At each end of a brick gripper's jaw, an 8 mm horizontal plate, 205 mm wide, and an 8 mm bar, hanging 90 mm down from it, overhang the last rib by 251 mm. Three spring fingers are clamped to the bar there, 67, 142 and 217 mm from the rib's face, each pushed outward by 614 N at 358 mm below the plate. The two plates alone twist too easily, and the end finger gives way. We need a stiffener behind them, 240 a year, that carries the twist to the rib. Leave the bar's lower 5 mm free for a weld.

The three fingers twist the overhang with about 3 × 614 N × 0.33 m = 0.6 kN m. An open angle of two plates resists that poorly. In plain torsion, closing the angle to a triangular tube makes it roughly nine times as stiff.

So the part is a plain strip of 4 mm S355, 251 × 99 mm, laser-cut. It fills the length from the rib's face to the end of the bar.

Set at 58 degrees, the strip meets the plate 52 mm behind the bar and the bar 84 mm down, which leaves 6 mm of the bar below it. The triangle encloses about 2,200 mm², so shear in the strip is 608,000 / (2 × 2,200 × 4) = 35 MPa.

The edges stay square. Leaning on the bar, a square edge forms its own groove for the weld, and no bevelling is needed.

CAD program (FreeCAD, mm):

```python
"""Web."""

import FreeCAD as App
import Part
from FreeCAD import Vector

FINGERS, FINGER_PITCH = 12, 75
FINGER_W = 68
BEAM_L = (FINGERS - 1) * FINGER_PITCH + FINGER_W
WEB_W = 99
WEB_T = 4
RIB_T = 16
ARM_X = 187.5
WEB_L = BEAM_L / 2 - ARM_X - RIB_T / 2
length = WEB_L

strip = Part.makeBox(length, WEB_W, WEB_T, Vector(-length / 2, 0, 0))

result = strip
Part.show(result)
```
